Two small servo motors in a robot's forearm each need a mount that also carries a brake and lets the belt be tensioned. Zero is the motor's shaft.

The motor is 40 mm square, with a Ø30 pilot 2.5 high. It is fixed by two M3 screws on Ø46, at 45° and 225°, that come through its flange. The brake, Ø41, sits on the opposite side, on three M2.5 screws on Ø35.5, the first at 0°. The forearm offers two ledges with M4 threads at x = ±27; they end at ±34. Across x there is room for ±22.

The belt leaves at 11° to the x axis, and wants about 1 mm of adjustment each way. Its peak pull is 50 N. The mount also leads the motor's heat away. Volume: 3,000 a year.

Everything the mount must do lies in one plane, so a flat plate is enough. Laser cutting needs no tool, and S235 steel takes small threads well; they are tapped in a jig, and the plate is zinc plated.

It is 3 mm thick, so that the motor's 2.5 mm pilot stays below the brake's face. The body is 42 mm square round a 30.2 mm hole. Two ears reach to ±33 and rest on the ledges. Their slots let the plate slide 1 mm each way along x. At 11° to the belt nearly all of that becomes tension.

Nuts would have no room under the brake, so its three holes are threaded, and the motor's too. There are four M3 threads where the motor needs two, so the plate fits either face up.

The model, in build123d:

```python
"""Forearm motor plate."""

import math
from types import SimpleNamespace as Sizes
from build123d import *

CLEAR = {2.5: 2.9, 3: 3.4, 4: 4.5, 5: 5.5, 6: 6.6, 8: 9}
LARGE = Sizes(frame=60, corner=79, pilot=50, circle=70, screw=4, angles=(45, 135, 225, 315), flange=6, shaft=14, plate=4, lead=20,
              brake=64, brake_high=14.5, brake_circle=57, brake_screw=3, teeth_at=20, teeth=9.5, encoder=(52, 22),
              ears=((-17, 38), (-17, -38), (38, 0)))
SMALL = Sizes(frame=40, corner=53, pilot=30, circle=46, screw=3, angles=(45, 225), flange=5, shaft=8, plate=3, lead=-28,
              brake=41, brake_high=12, brake_circle=35.5, brake_screw=2.5, teeth_at=16.5, teeth=6.5, encoder=(36, 17),
              ears=((-27, 0), (27, 0)))
BRAKE_ANGLES = (0, 120, 240)
CUT = Mode.SUBTRACT


def polar(radius, angle, about=(0, 0)):
    return about[0] + radius * math.cos(math.radians(angle)), about[1] + radius * math.sin(math.radians(angle))


def bolt_circle(diameter, count, about=(0, 0), start=None):
    """Evenly spaced points; the first lies half a pitch off the x axis, unless start says otherwise."""
    return [polar(diameter / 2, (180 / count if start is None else start) + 360 * k / count, about) for k in range(count)]


def polygon(*corners):
    """A face through corners (x, y), or (x, y, radius) where they are rounded."""
    area = sum(a[0] * b[1] - a[1] * b[0] for a, b in zip(corners, corners[1:] + corners[:1]))
    corners = corners[::1 if area > 0 else -1]
    points, runs = [Vector(*c[:2]) for c in corners], []
    for corner, before, here, after in zip(corners, points[-1:] + points, points, points[1:] + points[:1]):
        radius, back, on = sum(corner[2:]), (before - here).normalized(), (after - here).normalized()
        half = math.radians(back.get_angle(on)) / 2
        runs.append([here + back * radius / math.tan(half), here + (back + on).normalized() * radius * (1 / math.sin(half) - 1),
                     here + on * radius / math.tan(half)] if radius else [here])
    with BuildLine(mode=Mode.PRIVATE) as rim:
        for run, following in zip(runs, runs[1:] + runs[:1]):
            if len(run) > 1:
                ThreePointArc(*run)
            if (following[0] - run[-1]).length > 1e-6:
                Line(run[-1], following[0])
    return Face(Wire(rim.edges()))


def both_sides(*corners):
    """The corners of the right half of an outline, followed by their mirror images."""
    return [*corners, *[(-c[0], *c[1:]) for c in corners[::-1] if c[0]]]


def above_and_below(*corners):
    return [*corners, *[(c[0], -c[1], *c[2:]) for c in corners[::-1] if c[1]]]


def disc(diameter, at=(0, 0)):
    return Pos(*at) * Face(Wire.make_circle(diameter / 2))


def slot(a, b, width):
    with BuildSketch() as shape:
        SlotCenterPoint(((a[0] + b[0]) / 2, (a[1] + b[1]) / 2), b, width)
    return shape.face()


def plate_outline(motor, grown=0):
    half, ear = motor.frame / 2 + 1 + grown, 6 + grown
    if motor is not LARGE:
        tip = motor.ears[1][0] + ear
        return polygon(*both_sides((half, -half, 6 + grown), (half, -ear, 3), (tip, -ear, 3 + grown), (tip, ear, 3 + grown),
                                   (half, ear, 3), (half, half, 6 + grown)))
    (x, y), _, (tail, _) = motor.ears
    return polygon(*above_and_below((tail + ear, ear, 3 + grown), (half + 1, ear + 2, 3), (half + 1, half + 1, 6),
                                    (x + ear + 2, half + 1, 3), (x + ear + 1, y + ear - 1, 3 + grown),
                                    (x - ear - 1, y + ear - 1, 3 + grown), (-half - 1, half - 3, 6)))


def plate(outline, thick, *openings):
    with BuildPart() as piece:
        with BuildSketch():
            add(outline)
            add(list(openings), mode=CUT)
        extrude(amount=thick, dir=(0, 0, 1))
    return piece.part


def holes(diameter, spots):
    return [disc(diameter, spot) for spot in spots]


brake_screws = lambda motor: [polar(motor.brake_circle / 2, angle) for angle in BRAKE_ANGLES]
motor = SMALL
slot_angle = 0

slots = [slot(polar(-1, slot_angle, ear), polar(1, slot_angle, ear), CLEAR[4]) for ear in motor.ears]

result = plate(plate_outline(motor), motor.plate, disc(motor.pilot + 0.2), *slots, *holes(motor.screw, bolt_circle(motor.circle, 4)),
             *holes(motor.brake_screw, brake_screws(motor)))
```
